The battery of a quadcopter is strapped on by feel, often in gloves. A bright tab on the right flank of the hood ahead of it shows where the front corner belongs and stops it there. Measure from the midpoint between the rotors, on the ground, with y rearward and the right side at negative x, in mm.
- Seat on the hood: a ledge at z 81, rising 1 mm toward the front, and a face leaning from x -32.6 at z 81 to -31.4 at z 93.3. Both run from y -71 to the hood's rear end at about y -57.8, and toward the front the face moves 0.4 mm outward.
- The hood's slope above the seat falls from z 93.3 at the rear to 83.5 at the front.
- Battery: front at y -56.5, side at x -33.5, top at z 95.
- If the strap slips while braking at 1 g, the 815 g pack pushes forward with 8 N: 4 N on this tab and 4 N on its twin on the left flank.
- Sunlight and rain; 1,500 a year.

The tab must be seen, and must meet the pack before the hood does. I mould it in orange PC, so the colour goes right through and cannot chip off. The grade must be UV-stabilised, or the sun yellows it and makes it brittle.

It is a wedge 12.9 mm long. Its rear face is nearly 15 mm high and stands at y -57.3, 0.8 mm ahead of the pack. It flares out to x -36.9, past the pack's side, so the edge shows from above. Forward it shrinks to 1.5 mm high and follows the hood's slope.

The inner face and the underside copy the leaning face and the ledge, so the tab finds its own place while the adhesive sets. The leaning face alone gives about 82 mm² of bond; 4 N on it is under 0.05 MPa.

At the rear the wedge is about 4.6 mm thick, enough to sink. A 4.4 x 1.8 mm pocket, 2.8 mm deep, cores it from behind and leaves at least 1 mm on each side. A 6 mm pocket, reaching up to z 92.8, would break out through the sloping top by 0.1 mm at its deep end and leave a hole about 0.6 mm wide. So the pocket ends at z 91.2, which leaves 1 mm of wall over it. That wall is still the weak spot to check on the first mouldings. Look for sink there too: at the rear, the corner above the pocket stays up to 3.8 mm thick.

The part in CadQuery (millimetres):

```python
"""Right tab."""

import cadquery as cq

CHEEK_Y = -70
BROW_Y = -57.3
CREASE_Z = 83.5
HOOD_Z = 93.3
LEDGE_Z, FACET_LOW, FACET_HIGH = 81, 32.6, 31.4


def across(y):
    """The plane at y, with its own x and y along x and z; it faces the nose."""
    return cq.Workplane("XZ", origin=(0, y, 0))


def facet_x(y, z):
    """The slanted side of the hood on which a tab lies."""
    return FACET_LOW + (FACET_HIGH - FACET_LOW) * (z - LEDGE_Z) / (HOOD_Z - LEDGE_Z) + 0.03 * (BROW_Y - y)


def ledge_z(y):
    return LEDGE_Z + 0.08 * (BROW_Y - y)


def tab_rear(side):
    y = BROW_Y
    return [(side * x, z) for x, z in ((facet_x(y, LEDGE_Z), LEDGE_Z), (34.6, LEDGE_Z), (36.9, 92.6), (35.9, 95.8), (facet_x(y, HOOD_Z), HOOD_Z))]


def tab_pocket(side):
    """Cores a tab from behind, and ends low enough to leave 1 mm under the sloping top."""
    return across(BROW_Y).center(side * 34, 89).slot2D(4.4, 1.8, 90).extrude(2.8, taper=8)


def make_side_tab(side):
    """A flared wedge beside the hood that guides the battery's front corner."""
    y = CHEEK_Y - 0.2
    low, high = ledge_z(y), CREASE_Z
    front = [(side * x, z) for x, z in ((facet_x(y, low), low), (34.2, low), (34.3, high - 0.4), (34.1, high), (facet_x(y, high), high))]
    return (
        across(BROW_Y)
        .polyline(tab_rear(side))
        .close()
        .workplane(offset=BROW_Y - y)
        .polyline(front)
        .close()
        .loft(ruled=True)
        .cut(tab_pocket(side))
    )


result = make_side_tab(-1)
```
